Three small gearmotors on an amphibious robot need a front housing that holds the motor, seats its shaft seal and shields the coupling. All distances run forward from the motor's front face.

- Motor: 20 mm across, two M2 threads 5 mm deep at x = ±7.5.
- Seal carrier: a bush 9.6 mm across and 4.8 mm long, bonded in flush with the motor's face.
- Coupling: 8 mm across, from 5.2 to 24 mm. An M2 set screw, 8.5 mm out on the −y side, must be fitted and tightened with the housing in place.
- Rear case: 24 mm square, with 2.2 mm screws at (8.6, 8.6) and (−8.6, −8.6) driven from the front.

The motor's reaction reaches 0.087 N m. Splashes and short dips are normal. The coupling space may get wet; the motor may not.

Water may come as far as the seal, so the housing is a dry shell with a wet tube through its middle. The shell is 24 mm square, to match the case, and 16 mm deep. It is cored from behind to save material, with walls of mostly 1.2 to 1.9 mm. Sintered nylon makes such coring free, and paint closes its pores.

The tube is 8.6 mm in bore and clears the coupling by 0.3 mm all round. At the motor it widens to 9.9 mm, which leaves a glue gap of 0.15 mm round the bush. A 3 mm side hole lets the M2 set screw and its key in. On the two propeller motors it faces down and drains the tube; on the pump's motor it faces up, and water can leave only by the tube's open front.

The motor's screw heads sit 6.5 mm ahead of its face, so 10 mm screws enter the 5 mm threads by 3.5 mm. At 15 mm apart they feel 0.087 / 0.015 = 5.8 N each. The case screws bear on 3 mm. After assembly, silicone fills the screw wells and the seam between the housing and the rear case.

CAD program (build123d, mm):

```python
"""Motor nose. Its front is at z = 0 and the motor's face at z = 16, so z runs against the brief's distances.

Cored from behind, round the tubes of the screws and of the coupling, here called the socket. The hole for the key also drains that tube where it faces down.
"""

from build123d import *

X, Y, Z = Vector(1, 0, 0), Vector(0, 1, 0), Vector(0, 0, 1)
CUT = Mode.SUBTRACT
GLUE_GAP = 0.3
WALL = 1.6
SCREW_HOLE = 2.5
SCREW_HEAD = 4.6
MOTOR_SIDE = 24
MOTOR_CORNER = 3
NOSE_LENGTH = 16
GEARMOTOR_SCREWS = 15
GEARMOTOR_SCREW_SEAT = 6.5
TUBE_WALL = 1.2
MOTOR_CASE_SCREWS = [(8.6, 8.6), (-8.6, -8.6)]
MOTOR_BUSH_D, MOTOR_BUSH_LENGTH = 9.6, 4.8  # the seal carrier; it also centres the boss round the motor's shaft
MOTOR_SOCKET_OUT = 8
MOTOR_SOCKET_SCREWS = (4, 15.5)
SOCKET_ROOM, KEY_HOLE = 8.6, 3  # in the nose: round the socket, and to its inner set screw


def at(point, x=X, z=Z):
    """A place: its origin, and where the piece's x and z point."""
    return Location(Plane(origin=point, x_dir=x, z_dir=z))


def facing(point, way):
    """A place whose z points that way."""
    return at(point, Y if abs(way.X) > 0.9 else X - way * way.X, way)


def both(half):
    return -half, half


def drum(d, start, way, length, mode=Mode.ADD):
    """A boss or hole from a point along a direction."""
    with Locations(facing(start, way)):
        Cylinder(d / 2, length, align=(Align.CENTER, Align.CENTER, Align.MIN), mode=mode)


def slab(xs, ys, zs, corner, mode=Mode.ADD):
    """A box with round upright corners."""
    with BuildSketch(Plane.XY.offset(zs[0])) as outline:
        with Locations((sum(xs) / 2, sum(ys) / 2)):
            RectangleRounded(xs[1] - xs[0], ys[1] - ys[0], corner)
    extrude(outline.sketch, amount=zs[1] - zs[0], mode=mode)


def bush_seat(face, length):
    """The hole that a motor's bush is bonded in, flush with the motor's face, and the shaft's way out."""
    drum(MOTOR_BUSH_D + GLUE_GAP, (0, 0, face), -Z, MOTOR_BUSH_LENGTH + GLUE_GAP, CUT)
    drum(SOCKET_ROOM, (0, 0, face), -Z, length, CUT)


inside = MOTOR_SIDE - 2 * WALL
seats = {**{point: 3 for point in MOTOR_CASE_SCREWS}, **{(x, 0): GEARMOTOR_SCREW_SEAT for x in both(GEARMOTOR_SCREWS / 2)}}
with BuildPart() as part:
    slab(both(MOTOR_SIDE / 2), both(MOTOR_SIDE / 2), (0, NOSE_LENGTH), MOTOR_CORNER)
    chamfer(part.edges().group_by(Axis.Z)[0], 0.6)
    with BuildSketch(Plane.XY.offset(WALL)):
        RectangleRounded(inside, inside, MOTOR_CORNER - WALL)
        Circle((MOTOR_BUSH_D + GLUE_GAP) / 2 + TUBE_WALL, mode=CUT)
        Rectangle(KEY_HOLE + 2 * TUBE_WALL, inside, align=(Align.CENTER, Align.MAX), mode=CUT)
        with Locations(*seats):
            Circle(SCREW_HEAD / 2 + TUBE_WALL, mode=CUT)
    extrude(amount=NOSE_LENGTH, mode=CUT)
    bush_seat(NOSE_LENGTH, NOSE_LENGTH)
    drum(KEY_HOLE, (0, 0, MOTOR_SOCKET_SCREWS[1] - MOTOR_SOCKET_OUT), -Y, MOTOR_SIDE / 2, CUT)
    for (x, y), seat in seats.items():
        drum(SCREW_HOLE, (x, y, 0), Z, NOSE_LENGTH, CUT)
        drum(SCREW_HEAD, (x, y, 0), Z, NOSE_LENGTH - seat, CUT)

result = part.part
```
